- Wanted: the replaceable journal at each end of a side frame that swings through 165°.
- Datum is the end face of the frame's shaft. It has a round recess 6 mm deep, which is bored to suit the part, and an M12 thread in its centre.
- The fixed bearing boss is 34 mm long and starts 1 mm from that face. In it sits a PTFE-lined bush, 20 mm bore and 30 mm long, flush with the boss's outer end.
- An M12 bolt with a 24 mm washer closes the outer end. It must be fully tightened without gripping the boss.
- The shaft is a welded tube 573 mm long, with a journal at both ends, so the two won't be quite in line.
- Load: up to 5 kN across the journal if the frame jams.
- No grease, and sand about.
- 600 a year.

The bolt has to clamp something other than the boss, so the sleeve is longer than the boss and takes the clamping itself. 6 mm sit in the recess and 36 mm stand out. With a 34 mm boss, that leaves 1 mm free at each side.

The outside is 19.75 mm in a 20 mm bush. This play is generous on purpose: it takes up the misalignment of the welded shaft's two ends. The 12.5 mm bore passes the M12 bolt.

With 5 kN in the middle of the bush, 20 mm from the shaft's face, the sleeve is bent by 100 Nm. Its ring section has 635 mm³, so bending gives about 160 MPa. The bolt, fully tightened to about 40 kN (grade 8.8), presses the ring's 184 mm² with another 220 MPa. That makes about 380 MPa on the pressed side, and C45 quenched and tempered yields at about 430 MPa, so it holds.

It is turned from C45, hardened, ground and hard chromed, since it runs dry against the bush with sand near by. Both ends have 0.5 mm chamfers inside and out. When worn it comes off with one bolt.

The model, in CadQuery:

```python
"""Journal sleeve. Origin at the end that sits in the recess, 6 mm below the shaft's end face; z points outward."""

import cadquery as cq

SHAFT = 20
SLEEVE_LENGTH, SLEEVE_BORE, SLEEVE_PLAY = 42, 12.5, 0.25  # the play takes up the welded shaft's run-out

outside = SHAFT - SLEEVE_PLAY
inside = SLEEVE_BORE
length = SLEEVE_LENGTH
lead = 0.5

result = (
    cq.Workplane("XY")
    .circle(outside / 2)
    .circle(inside / 2)
    .extrude(length)
    .edges("%CIRCLE")
    .chamfer(lead)
)
```
